We need the part that closes each flank of a forklift's welded chassis and also holds the outer end of a load wheel's axle. 400 a year.

Measure x forward from the axle and z up from the floor.
- Axle: 40 mm, at z 125. A laden wheel presses up with 15 kN while braking, and this part takes 7.7 kN of it.
- Cross plates meet the inner face at x -1,158 to -1,138, -670 to -658 and -237 to -222.
- The floor plate meets the inner face at z 55 to 67, x -1,138 to -237.
- A battery shelf rests on the top edge at z 340, x -666 to -445.
- The wheel box's lid meets the inner face at z 258 to 270, x -222 to 105.
- Outside: the axle's flange, screwed at 27 mm above and below centre; a scanner roof, screwed at x 18 and 98, z 208; a body panel, screwed at x -270, z 240; a scanner lead passing at x -160, z 90.

The load's rear face comes down at x 185. Stay 40 mm off the floor. Weight behind the axle is welcome. Dry indoor use.

One plate can be sill and wheel cheek together, so no joint lies between the axle and the chassis. I laser-cut it from 15 mm S355, 1,283 mm long. It ends at x 125, 60 mm short of the load.

The top edge runs at 340 mm under the battery shelf, then slopes to 270 mm, level with the wheel box's lid. The lower edge is at 45 mm.

Strength is ample. The axle presses on its hole with 7,700 / (40 x 15) = 13 MPa. At the front cross plate, 7.7 kN x 222 mm bends a section 295 mm deep with 8 MPa. The thickness serves as weight: about 42 kg, most of it behind the axle.

The screw holes are tapped M6 right through, so the same plate fits either flank. The lead gets an 18 mm hole for its grommet. Welding moves the plate, so the axle's hole is opened and reamed afterwards, in line with the inner cheek's. The laser therefore cuts it at 36 mm, not at the finished 40 mm that the program draws, and the two M6 holes for the axle's flange are drilled and tapped after the reaming, with the flange as their guide.

CAD program (FreeCAD, mm):

```python
"""Side plate."""

import FreeCAD as App
import Part
from FreeCAD import Vector

BODY_REAR = -1140
SKIN = 2
FRAME_REAR = BODY_REAR + SKIN
SIDE_T = 15
KEEL_Z = 45
SILL_Z = 340
FOOT_SCREW = (-250, 240)
AXLE_X = 20
LOAD_WHEEL_D = 250
AXLE_D = 40
AXLE_Z = LOAD_WHEEL_D / 2
BOX_TOP = 270
NOSE_X = 145
AXLE_PCD = 54
HOOD_SCREW_RISE = 38
ROOF_BOLTS = 40
SIDE_SCANNER = (78, 545)
SIDE_ROOF_Z = 170
LEAD_HOLE = 18


def both(v):
    return -v, v


def grid(us, vs):
    return [(u, v) for u in us for v in vs]


def around(centre, du, dv):
    return [(centre[0] + u, centre[1] + v) for u, v in grid(both(du) if du else [0], both(dv) if dv else [0])]


def outline(*corners):
    """A face in x and z through corners (x, z)."""
    points = [Vector(c[0], 0, c[1]) for c in corners]
    return Part.Face(Part.makePolygon(points + points[:1]))


def holes(part, places, d):
    """Drill through the plate along y at places (x, z)."""
    return part.cut([Part.makeCylinder(d / 2, SIDE_T + 2, Vector(x, -1, z), Vector(0, 1, 0)) for x, z in places])


AXLE_SCREWS = around((AXLE_X, AXLE_Z), 0, AXLE_PCD / 2)
ROOF_SCREWS = around((SIDE_SCANNER[0], SIDE_ROOF_Z + HOOD_SCREW_RISE), ROOF_BOLTS, 0)
SIDE_LEAD = (-140, 90)


def make_side_plate():
    """Sill and outer wheel cheek in one. The axle stands at x = 20 here, so every x is 20 more than when measured from the axle; z is from the floor."""
    corners = [(FRAME_REAR, KEEL_Z), (NOSE_X, KEEL_Z, 20), (NOSE_X, BOX_TOP, 20), (-40, BOX_TOP, 60), (-150, SILL_Z, 30), (FRAME_REAR, SILL_Z)]
    part = outline(*corners).extrude(Vector(0, SIDE_T, 0))
    for x, z, r in (c for c in corners if len(c) == 3):
        middle = Vector(x, SIDE_T / 2, z)
        part = part.makeFillet(r, [e for e in part.Edges if e.CenterOfMass.distanceToPoint(middle) < 0.01])
    part = holes(part, [(AXLE_X, AXLE_Z)], AXLE_D)
    part = holes(part, AXLE_SCREWS + ROOF_SCREWS + [FOOT_SCREW], 6)
    part = holes(part, [SIDE_LEAD], LEAD_HOLE)  # side scanner's lead
    return part


result = make_side_plate()
Part.show(result)
```
